- Job: guide a starter rope through the plastic wall of its housing, so that the rope neither frays nor cuts the wall.
- Rope: 3 mm braided polyester, pulled with up to 150 N, often at a slant; 5,000 pulls of 700 mm, out and back.
- Wall: 2.7 mm thick, with a 6.4 mm hole. The hole's outer mouth is rounded to 0.8 mm.
- Inner side: a flat face, 14 mm across.
- Outer side: a recess 8.4 mm across and 0.8 mm deep. A handle strikes the surface round it at every return and must not touch this part.
- It must stay put without a further piece.
- Dust, water, fuel and oil.
- 50,000 a year.

A rope that runs kilometres over one edge needs a smooth, hard, rounded one. Brass strip, 0.4 mm thick, can be drawn to a cup, trimmed, tumbled smooth and nickel plated, and it stays soft enough to flare once in place.

The shank is 6.2 mm outside, which leaves a 5.4 mm bore for the 3 mm rope. On the inner side a domed rim, 10.2 mm across, rests on the wall. The rope bends over it on a 1.2 mm radius.

The other end goes in plain and is flared round the hole's rounded mouth to 7.8 mm. The flare locks the eyelet and gives the outer mouth the same radius for a slanting pull. It ends 0.4 mm below the recess's edge, so the handle lands on plastic.

The model, in FreeCAD:

```python
"""Eyelet. As set: the flare holds it in the wall, and rounds the outer mouth for a slanting pull."""

import math

import FreeCAD as App
import Part
from FreeCAD import Vector

EYELET_D, EYELET_T, EYELET_BEND_R = 6.2, 0.4, 0.8
EYELET_GRIP = 2.7

bore_r = EYELET_D / 2 - EYELET_T
bend_x = EYELET_D / 2 + EYELET_BEND_R
outer_r = EYELET_BEND_R + EYELET_T


def plain_eyelet(length):
    """A domed rim stands on z = 0, and the shank points down."""
    shank_out = Vector(EYELET_D / 2, 0, -length)
    neck_out = Vector(EYELET_D / 2, 0, 0)
    rim_in = Vector(bend_x + EYELET_BEND_R, 0, 0)
    rim_out = Vector(bend_x + outer_r, 0, 0)
    neck_in = Vector(bore_r, 0, 0)
    shank_in = Vector(bore_r, 0, -length)
    profile = Part.Wire([
        Part.LineSegment(shank_out, neck_out).toShape(),
        Part.Arc(neck_out, Vector(bend_x, 0, EYELET_BEND_R), rim_in).toShape(),
        Part.LineSegment(rim_in, rim_out).toShape(),
        Part.Arc(rim_out, Vector(bend_x, 0, outer_r), neck_in).toShape(),
        Part.LineSegment(neck_in, shank_in).toShape(),
        Part.LineSegment(shank_in, shank_out).toShape(),
    ])
    return Part.Face(profile).revolve(Vector(0, 0, 0), Vector(0, 0, 1), 360)


bend_z = EYELET_BEND_R - EYELET_GRIP
c45 = math.sqrt(0.5)

flare_start = Vector(EYELET_D / 2, 0, bend_z)
lip_top = Vector(bend_x, 0, bend_z - EYELET_BEND_R)
lip_bottom = Vector(bend_x, 0, bend_z - outer_r)
flare_end = Vector(bore_r, 0, bend_z)

flare_profile = Part.Wire([
    Part.Arc(
        flare_start,
        Vector(bend_x - EYELET_BEND_R * c45, 0, bend_z - EYELET_BEND_R * c45),
        lip_top,
    ).toShape(),
    Part.LineSegment(lip_top, lip_bottom).toShape(),
    Part.Arc(
        lip_bottom,
        Vector(bend_x - outer_r * c45, 0, bend_z - outer_r * c45),
        flare_end,
    ).toShape(),
    Part.LineSegment(flare_end, flare_start).toShape(),
])
flare = Part.Face(flare_profile).revolve(Vector(0, 0, 0), Vector(0, 0, 1), 360)

result = plain_eyelet(EYELET_GRIP - EYELET_BEND_R).fuse(flare).removeSplitter()
Part.show(result)
```
